A robot vacuum charges through two metal contacts on its back, which meet sprung pins in its dock. Design the contact on the robot. Heights are from the floor, radii from the robot's upright axis.

- One sits 17 degrees to each side of the rear centre line.
- It is fixed by one 2.2 mm screw from below, into a boss at radius 149 whose underside, 4.7 mm across, is at height 59.
- The robot's skirt has an outer radius of 158.8 at height 58 and 158.6 at 69. A notch, open below and up to height 59.7, leads through its 2 mm wall. The notch's sides run parallel to the rear centre line, and are 16.7 apart at height 59.
- The dock's pins are 8 mm across with rounded noses. They stand at height 63, 46.5 from the centre line, and press with about 2 N.
- It must still make contact with the robot 6 mm off centre.
- It carries 24 V and 0.6 A, and is touched and wiped by owners.
- Its lead, 1.3 mm thick, joins it inside the skirt at radius 146.
- 120,000 a year.

This is one bent strip: a leg that goes in through the notch to the screw, and a face just outside the skirt. The pin presses 4.25 mm above the leg, so its 2 N bend the strip with 8.5 N mm. In 0.5 mm of metal, 16 mm wide, that is 13 MPa, which brass bears easily. The skirt, about 0.3 mm behind the face, backs it only against harder knocks.

The face is 16 mm wide. Turned by 17 degrees, half of it covers 7.65 mm, so at 6 mm off centre the pin's axis is still 1.5 mm inside the edge. On one side the slanted face then touches the nose by its edge. The face is 10 mm tall, from height 58.5 to 68.5, and covers the whole pin.

The leg is 14.5 mm long, with a 2.5 mm hole 10.5 mm behind the face. It passes the notch with at least 0.3 mm to spare on each side. Of the 4 mm behind the hole's centre, the boss covers 2.4. The last 1.6 mm take the lead, which is soldered on before the plate goes in. The inner bend radius equals the thickness, which brass takes without cracking.

I choose brass because it conducts well and forms easily, and nickel plating because bare brass tarnishes under fingers. At 120,000 a year, a progressive die pierces each plate, rounds its upper corners, bends it and cuts it off from strip.

Owners wipe over the face, and its two upper corners stand about 1 mm off the round skirt, where square ones could scratch a finger or catch a cloth. So they have a radius of 1.5 mm. It begins at height 67, level with the top of the pin, and takes nothing from the contact. The burr faces the skirt, and the plates are tumbled before plating.

CAD program (build123d, mm):

```python
"""Charging plate."""

from functools import cache
from build123d import *

DRAFT = 0.6  # degrees
SMALL_CLEAR = 2.5
CONTACT_W = 16


def disc(d, x=0, y=0):
    return Pos(x, y) * Face(Wire.make_circle(d / 2))


def discs(d, points):
    return [disc(d, *p) for p in points]


def poly(*points, r=0):
    """r rounds all corners; a corner given as (x, y, radius) has its own."""
    corners = [p[:2] for p in points]
    face = Face(Wire.make_polygon(corners))
    face = face if face.normal_at().Z > 0 else Face(Wire.make_polygon(corners[::-1]))
    for x, y, radius in (p for p in points if len(p) > 2):
        face = face.fillet_2d(radius, face.vertices().sort_by_distance((x, y, 0))[:1])
    return face.fillet_2d(r, face.vertices()) if r else face


def rect(x0, x1, y0, y1, r=0):
    return poly((x0, y0), (x1, y0), (x1, y1), (x0, y1), r=r)


def listed(faces):
    return [f for item in (faces if isinstance(faces, (list, tuple)) else [faces]) for f in item.faces()]


def prisms(faces, start, end, draft=DRAFT, axis="z"):
    """Outlines, full size at start, drawn to end and narrowing by the draft. Along x an outline is in (y, z), along y in (x, z)."""
    plane, way = {"z": (Plane.XY, 1), "x": (Plane.YZ, 1), "y": (Plane.XZ, -1)}[axis]
    start, end, solids = way * start, way * end, []
    for face in listed(faces):
        solid = Solid.extrude(Pos(0, 0, start) * face, (0, 0, end - start))
        if draft:
            sides = [f for f in solid.faces() if abs(f.normal_at().Z) < 0.5]
            solid = solid.draft(sides, Plane((0, 0, start), z_dir=(0, 0, end - start)), draft)
        solids.append(plane.location * solid)
    return solids


def pad(*args, **words):
    add(prisms(*args, **words))


def pocket(*args, **words):
    add(prisms(*args, **words), mode=Mode.SUBTRACT)


def holes(d, points, start, end, axis="z"):
    pocket(discs(d, points), start, end, 0, axis)


def angle_section(leg, up, radius, thick):
    """A strip that runs from leg along the first axis to the origin, and turns up the second; the origin is its outer corner."""
    return (rect(0, 2 * leg, 0, 2 * up + 2 * radius, radius + thick) - rect(thick, 3 * leg, thick, 3 * up + 2 * radius, radius)) & rect(0, leg, 0, up)


PLATE_T, PLATE_H, PLATE_LEG, PLATE_R = 0.5, 10, 14.5, 159.5


@cache
def make_charging_plate():  # outer corner at the origin, face toward -y; the burr is inside the bend
    with BuildPart() as plate:
        pad(angle_section(PLATE_LEG, PLATE_H, PLATE_T, PLATE_T), -CONTACT_W / 2, CONTACT_W / 2, 0, "x")
        fillet(plate.edges().group_by(Axis.Z)[-1].filter_by(Axis.Y), 1.5)  # upper corners, which fingers and cloths pass over
        holes(SMALL_CLEAR, [(0, PLATE_R - 149)], -1, 1)
    return plate.part


result = make_charging_plate()
```
